- Keeps a gear from sliding forward along its pin in a small gearbox.
- Pin: fixed, 2.02 mm, standing square to the front wall's inner face, which is the datum.
- The gear's front end lies 3.0 mm behind the datum when the gear is fully back. It needs 0.2 mm of end float.
- That end is a pinion with a root diameter of 3.07 mm.
- An output wheel of 3.9 mm tip radius turns beside the pin, from 0.1 to 2.55 mm behind the datum, its axis 5.5 mm away.
- Spur teeth, so hardly any thrust; greased.
- 300,000 a year.

A plain ring is enough, since it only takes an occasional touch from the gear. Its length is the space less the float: 3.0 - 0.2 = 2.8 mm.

The output wheel comes within 5.5 - 3.9 = 1.6 mm of the pin's axis. An outside diameter of 2.7 mm leaves 0.25 mm there. It is also smaller than the pinion's root circle, so the ring bears on solid metal and not on tooth ends.

The bore is 2.05 mm, a stock drill size that drops over the pin with 0.03 mm to spare. That leaves a wall of 0.32 mm.

Free-cutting brass C360 is drilled and parted off the bar in one chucking, and it runs quietly against a steel gear.

CAD program (CadQuery, mm):

```python
"""Long spacer."""

import cadquery as cq

SLEEVE_L = 10.4
STEP_H = 0.5
ROOM = SLEEVE_L - 2 * STEP_H
GEAR_L = 4.5
GEAR_HUB_D = 2.7
GEAR_PLAY = (ROOM - 2 * GEAR_L) / 4  # at each end of each gear
SPACER_L, SPACER_BORE = 1.9, 2.05  # a shorter spacer behind the gear; both spacers have this bore
LONG_SPACER_L = ROOM - SPACER_L - GEAR_L - 2 * GEAR_PLAY
outside = GEAR_HUB_D
bore = SPACER_BORE
height = LONG_SPACER_L

result = cq.Workplane("XY").circle(outside / 2).circle(bore / 2).extrude(height)
```
